Design the part that a walking humanoid stands on, one under each foot. It is fixed to the flat underside of an aluminium foot plate, 80 mm wide, which reaches 146 mm ahead of the ankle axis and 64 mm behind it, with ends rounded to 38 mm. Shoe covers surround the plate; their lower rim is 98 mm wide, has rounded ends and runs from 158 mm ahead to 76 mm behind. The part may stand out past that rim by 4 mm at most and add up to 6 mm under the plate. One foot carries up to 1.6 kN, on dry indoor floors with some dust, and must neither slip nor rock. The operator replaces it when worn. The yearly need is 200, plus spares.

Grip and a firm stand call for thin rubber under the whole foot plate. The part is a flat sheet of natural rubber, 234 × 96 mm and 4 mm thick. It follows the covers' rim to within about 3.5 mm and reaches 8 mm past the foot plate at each side, which keeps that rim off the floor. It doesn't widen the base for balance: past the plate the rubber has only the covers above it and bends up under load, so the firm base is the plate's 80 × 210 mm.

The corners have a 42 mm radius, to follow the rounded toe and heel. Less the slots, the area is about 18,600 mm², of which the foot plate backs 13,300. There 1.6 kN presses with only 0.12 MPa and the sheet hardly gives.

A smooth face would leave dust nowhere to go, and a film of it can take much of the grip, so the foot might slip on a dusty floor. Thirteen slots across the foot, 3 mm wide and every 15 mm, therefore take the dust in, and a brush clears them. They end at least 8 mm inside the plate's edge, which keeps the sheet in one piece, and their ends are round, since a sharp corner could start a tear. They last as long as the rubber, and raise the pressure only from 0.10 to 0.12 MPa. As they go right through, the part can still be laser-cut from sheet without a mould, which suits 200 a year, and spares come from the same file. It is bonded to the plate everywhere between the slots, so no screw head can reach the floor as the rubber wears. The bond is contact adhesive, which softens under a hot-air gun, so that the operator can peel a worn sole off.

CAD program (build123d, mm):

```python
"""Sole. The origin lies on the floor under the ankle axis, with the toe toward -Y; the upper face is bonded to the foot plate."""

import math
from build123d import *

ANKLE_Z = 50
SOLE = (-159, 75)  # toe and heel
X, Y, Z = Vector(1, 0, 0), Vector(0, 1, 0), Vector(0, 0, 1)


def rounded(corners):
    """A face within corners (u, v) or (u, v, radius)."""
    points, arcs = [Vector(c[0], c[1]) for c in corners], []
    for k, (p, corner) in enumerate(zip(points, corners)):
        a, b = (points[k - 1] - p).normalized(), (points[(k + 1) % len(points)] - p).normalized()
        r, half = (*corner, 0)[2], math.acos(max(-1, a.dot(b))) / 2
        arcs.append((p + a * (r / math.tan(half)), p + (a + b).normalized() * (r / math.sin(half) - r), p + b * (r / math.tan(half))) if r else (p, p, p))
    return linked(arcs)


def linked(arcs):
    """A face within three-point arcs, with straights where they don't meet."""
    edges = []
    for k, (start, middle, end) in enumerate(arcs):
        if (start - arcs[k - 1][2]).length > 1e-5:
            edges.append(Edge.make_line(arcs[k - 1][2], start))
        if (end - start).length > 1e-5:
            edges.append(Edge.make_three_point_arc(start, middle, end))
    return Face(Wire(edges))


def oblong(u0, u1, v0, v1, r=0):
    return rounded([(u0, v0, r), (u1, v0, r), (u1, v1, r), (u0, v1, r)])


def prism(face, axis, start, end):
    """The face drawn out from start to end along "x" (it lies in y, z), "y" (in x, z) or "z" (in x, y)."""
    plane, way = {"x": (Plane.YZ, X), "y": (Plane.XZ, Y), "z": (Plane.XY, Z)}[axis]
    return Solid.extrude(Pos(way * start) * plane.location * face, way * (end - start))


def pad(face, axis, start, end):
    """Extrudes a sketch onto the piece that is being built."""
    add(prism(face, axis, start, end))


def pocket(face, axis, start, end):
    add(prism(face, axis, start, end), mode=Mode.SUBTRACT)


FOOT_Z = (-46, -37)
SLOT = 3  # width of the slots that take in dust
# Their y and half length; they end at least 8 inside the foot plate's edge, which is rounded at toe and heel
SLOTS = [(-131, 20), (-116, 30.5), *((y, 32) for y in range(-101, 20, 15)), (34, 30.5), (49, 20)]

with BuildPart() as sole:
    pad(oblong(-48, 48, *SOLE, 42), "z", 0, ANKLE_Z + FOOT_Z[0])
    for y, half in SLOTS:
        pocket(oblong(-half, half, y - SLOT / 2, y + SLOT / 2, SLOT / 2), "z", 0, ANKLE_Z + FOOT_Z[0])

result = sole.part
```
